A cargo drone carries its batteries in a cage under its deck. This piece spans one end of the cage, keeps it from leaning sideways, and carries three small electronic units on its outside.

Datum: the middle of the cage's width, at the underside of its floor. The cage's end is 230 mm wide and 98 mm high. Two corner posts have M4 threads at ±110 mm, at heights of 29 and 73 mm.

Each unit has two M3 threads in its back, 7 mm deep, level and 24 mm apart. Their centres (across, up) are:
- receiver, 44 x 26 mm: (16, 23)
- rangefinder, 34 x 22 mm: (-50, 15)
- regulator, 44 x 26 mm: (-14, 73)

A swinging load pushes the cage sideways with 123 N at this end. Every gram counts, and it lives outdoors. One per aircraft, 150 a year.

Two posts and a floor make a frame that can lean. A sheet screwed to both posts stops that in shear, and also gives the units a flat seat.

At 150 a year a flat laser-cut plate needs no tool. I take 1.5 mm of 6061, 230 x 98 mm, to match the cage's end. The edges are broken on the mill, since hands and leads pass them, and the plate is anodised.

The load is far too small for a full sheet, so four windows take out about a third of it. What stays is a truss:
- strips along all four sides, 14 mm wide where the posts' screws sit
- sloping bands, 12 to 15 mm wide. The narrower one would carry the whole 123 N at about 7 MPa.
- solid fields behind the units' screws

All window corners have a 3 mm radius, so that cracks don't start there. M3 x 6 screws from behind get 4.5 mm of thread in each unit.

The model, in CadQuery:

```python
"""End plate."""

import cadquery as cq

ARM_Z = 145  # axis of all tubes above the soles
M3_CLEAR = 3.4
M4_CLEAR = 4.5
DECK_GAP = 44
SHEET_T = 1.5
SHEET_CORNER = 4
FOOT_H = 3
STUB_H = 13
RAIL_H = 9
RAIL_Y = 110
POST_W = 10
END_SCREW_Z = (54, 98)
END_WINDOWS = [[(-101, 62), (-46, 88), (-46, 112), (-101, 112)], [(18, 70), (101, 104), (101, 112), (18, 112)],  # corners (y, z)
               [(48, 34), (101, 34), (101, 88), (48, 66)], [(-84, 56), (-12, 56), (-12, 80), (-34, 80)]]
WINDOW_CORNER = 3
RECEIVER_AT = (16, 48)
RANGER_AT = (-50, 40)
REGULATOR_AT = (-14, 98)
UNIT_SCREW_Y = 12
RAIL_Z = FOOT_H + STUB_H
FLOOR_Z = RAIL_Z + RAIL_H
LOWER_TOP = ARM_Z - DECK_GAP / 2
CAGE_Y = RAIL_Y + POST_W / 2
SIDES = (1, -1)


def cage_end(openings, screws):
    """An open truss that braces the cage's end. X is the aircraft's y, across the cage; Y is its z, up from the soles of its feet, 25 mm below the underside of the cage's floor."""
    plate = (
        cq.Workplane("XY", origin=(0, (FLOOR_Z + LOWER_TOP) / 2, 0))
        .box(2 * CAGE_Y, LOWER_TOP - FLOOR_Z, SHEET_T, centered=(True, True, False))
        .edges("|Z").fillet(SHEET_CORNER)
        .faces(">Z").workplane(origin=(0, 0, 0))
        .pushPoints([(s * RAIL_Y, z) for s in SIDES for z in END_SCREW_Z]).hole(M4_CLEAR)
        .pushPoints(screws).hole(M3_CLEAR)
    )
    for corners in openings:
        window = cq.Workplane("XY").polyline(corners).close().extrude(SHEET_T).edges("|Z").fillet(WINDOW_CORNER)
        plate = plate.cut(window)
    return plate


def make_end_plate():
    return cage_end(END_WINDOWS, [(y + s * UNIT_SCREW_Y, z) for y, z in (RECEIVER_AT, RANGER_AT, REGULATOR_AT) for s in SIDES])


result = make_end_plate()
```
